The job is to carry torque between a motor hub and a sliding valve driver whose axes may be slightly offset. Heights are from the motor hub's face.

- The motor hub is Ø28, with a steel tongue 5 mm wide and 5.5 mm high along x. Its Ø8 shaft reaches 5 mm.
- The driver is also Ø28. Its tongue, 5 mm wide, lies along y from 9 to 14.5 mm, where its hub begins. It slides ±1 mm along the axis.
- The driver's stem, just under Ø8, starts at 10 mm and slides with it.

Torque is 1 N m, with stalls near 9 N m. Turning play across the part should be below 0.36°, one motor half step, at nominal sizes. The driver must slide freely without grease, in a Ø36 bore with traces of oil. We build 300 units a year, one in each.

Dry sliding on steel points to acetal. The disc is turned to Ø28 x 13 mm, and two crossed slots are milled, one in each face. Each tongue slides along its slot, so an offset between the axes does not load the spool sideways.

At 13 mm thick and resting on the motor's hub, it stays 0.5 mm clear of the driver's hub at the low end of travel. The slots are 6 mm deep. The motor's tongue keeps 0.5 mm to its floor and the driver's at least 1 mm. A 1 mm web remains between the slots.

The slots are 5.03 mm wide. That 0.03 mm over a 27.5 mm tongue allows 0.125° of turning in each slot, 0.25° in all.

At the high end of travel the driver's tongue is 3 mm deep in the slot. Then 1 N m presses it with 2 to 3 MPa, which acetal carries easily.

The Ø8.4 centre hole clears both shafts by 0.2 mm a side.

The model, in build123d:

```python
"""Coupling disc."""

from build123d import *

COUPLING_D = 28
TONGUE_W = 5
DISC_H, DISC_HOLE, SLOT_DEPTH, SLOT_PLAY = 13, 8.4, 6, 0.03
BASE = (Align.CENTER, Align.CENTER, Align.MIN)
TOP = (Align.CENTER, Align.CENTER, Align.MAX)


def turned(outline, mode=Mode.ADD):
    """Revolves an outline of (diameter, height) about Z."""
    with BuildSketch(Plane.XZ, mode=Mode.PRIVATE) as section:
        Polygon(*[(d / 2, z) for d, z in outline], align=None)
    revolve(section.sketch, Axis.Z, mode=mode)


def ring(inner, outer, z0, z1, mode=Mode.SUBTRACT):
    turned([(inner, z0), (outer, z0), (outer, z1), (inner, z1)], mode)


with BuildPart() as disc:
    ring(DISC_HOLE, COUPLING_D, 0, DISC_H, Mode.ADD)
    Box(2 * COUPLING_D, TONGUE_W + SLOT_PLAY, SLOT_DEPTH, align=BASE, mode=Mode.SUBTRACT)
    with Locations((0, 0, DISC_H)):
        Box(TONGUE_W + SLOT_PLAY, 2 * COUPLING_D, SLOT_DEPTH, align=TOP, mode=Mode.SUBTRACT)

result = disc.part
```
